A robot's wrist tilts between two cheeks. On one side a reducer carries it; on the other this trunnion must, while a drive shaft turns inside it. Datum: z = 0 is the side of the wrist body, z points outward along the tilt axis.

- Wrist body: 34 H7 bore below z = 0, six M3 threads on a 41 mm circle.
- Cheek bearing: 50 × 65 × 7 mm, from z = 2 to 9. Its inner ring is fixed here.
- Drive shaft: 8 mm, on two 8 × 16 × 5 bearings, 4,000 rpm. The inner bearing's end at z = −11 sets a mitre gear.
- The shaft's pulley begins at z = 15.
- Radial load up to 730 N.
- The gear room behind it must be filled with grease and vented from outside, then closed with M5 plugs.
- Yearly need: 1,000.

Everything here depends on seats that share one axis. The trunnion is therefore turned from C45 steel, with pilot, journal and inner bearing seat cut in one chucking. The outer seat follows from a collet on the pilot.

The pilot is 33.97 mm across and reaches 11 mm into the wrist, where its end holds the inner bearing at the gear's level. The journal is 50.005 mm, a light press for the cheek bearing, which stops against a 53 mm shoulder. The shaft bearings slide into 16.01 mm seats. The outer seat is 0.1 mm deeper than its bearing and so gives the shaft end float.

Six M3 heads sink 4 mm into the outer face and stay inside the journal. Two M5 ports on a 27 mm circle lead through 3 mm holes to the gear room: one fills while the other vents. The outer face at z = 10 stays 5 mm clear of the pulley.

The part in CadQuery (millimetres):

```python
"""Wrist trunnion."""

import math
import cadquery as cq


def polar(radius, angle, centre=(0, 0)):
    return centre[0] + radius * math.cos(math.radians(angle)), centre[1] + radius * math.sin(math.radians(angle))


def ring(pcd, count, centre=(0, 0), start=0):
    return [polar(pcd / 2, start + 360 * k / count, centre) for k in range(count)]


PITCH = {2: 0.4, 3: 0.5, 4: 0.7, 5: 0.8, 6: 1, 8: 1.25, 16: 1.5}
CLEAR = {2: 2.4, 3: 3.4, 4: 4.5, 5: 5.5, 6: 6.6}
TAP_RUNOUT = 3  # pitches of drilled hole under a thread
LEAD_IN = 0.5
PILOT_PLAY = 0.03
JOURNAL_OVER = 0.005
MITRE_BACK = 21
SHIM = (8.1, 10, 0.5)
MITRE_SHOULDER = MITRE_BACK + SHIM[2]
PORT_THREAD = 5.5
SUPPORT_BEARING = (50, 65, 7)
SHAFT_BEARING = (8, 16, 5)
WRIST_SIDE = 32.5
TRUNNION_PILOT, TRUNNION_L, TRUNNION_SCREWS = 34, 10, ring(41, 6)

TRUNNION_IN = MITRE_SHOULDER - WRIST_SIDE  # z = 0 is the side of the wrist body
TRUNNION_FITS = (TRUNNION_PILOT - PILOT_PLAY, SUPPORT_BEARING[0] + JOURNAL_OVER, SHAFT_BEARING[1] + 0.01)  # the outer rings of the shaft's bearings slide in
END_FLOAT = 0.1  # of the drive shaft: the outer seat is this much deeper than its bearing
GREASE_PORTS = ring(27, 2, start=90)

(pilot, journal, seat), width = TRUNNION_FITS, SHAFT_BEARING[2]

# pilot, journal and flange
spigot = (
    cq.Workplane("XY", origin=(0, 0, TRUNNION_IN))
    .circle(pilot / 2).extrude(-TRUNNION_IN)
    .faces("<Z").edges().chamfer(LEAD_IN)
)
trunnion = (
    cq.Workplane("XY")
    .circle(journal / 2).extrude(TRUNNION_L - 1)
    .faces("<Z").edges().chamfer(LEAD_IN)
    .union(cq.Workplane("XY", origin=(0, 0, TRUNNION_L - 1)).circle((journal + 3) / 2).extrude(1))
    .union(spigot)
)

# shaft bore with a bearing seat at each end
inner_seat = cq.Workplane("XY", origin=(0, 0, TRUNNION_IN)).circle(seat / 2).extrude(width)
trunnion = (
    trunnion
    .faces(">Z").workplane(origin=(0, 0, 0))
    .cboreHole(seat - 2, seat, width + END_FLOAT)
    .cut(inner_seat)
)
trunnion = trunnion.faces("<Z").edges(cq.selectors.RadiusNthSelector(0)).chamfer(0.3)
trunnion = trunnion.faces(">Z").edges(cq.selectors.RadiusNthSelector(0)).chamfer(0.3)

# screws
trunnion = (
    trunnion
    .faces(">Z").workplane(origin=(0, 0, 0))
    .pushPoints(TRUNNION_SCREWS).cboreHole(CLEAR[3], 6, 4)
)

# grease ways, and the tapped ports over them
trunnion = (
    trunnion
    .faces(">Z").workplane(origin=(0, 0, 0))
    .pushPoints(GREASE_PORTS).cboreHole(3, 5 - PITCH[5], PORT_THREAD + TAP_RUNOUT * PITCH[5])
    .faces(">Z").workplane(origin=(0, 0, 0))
    .pushPoints(GREASE_PORTS).hole(5, PORT_THREAD)
)

result = trunnion
```
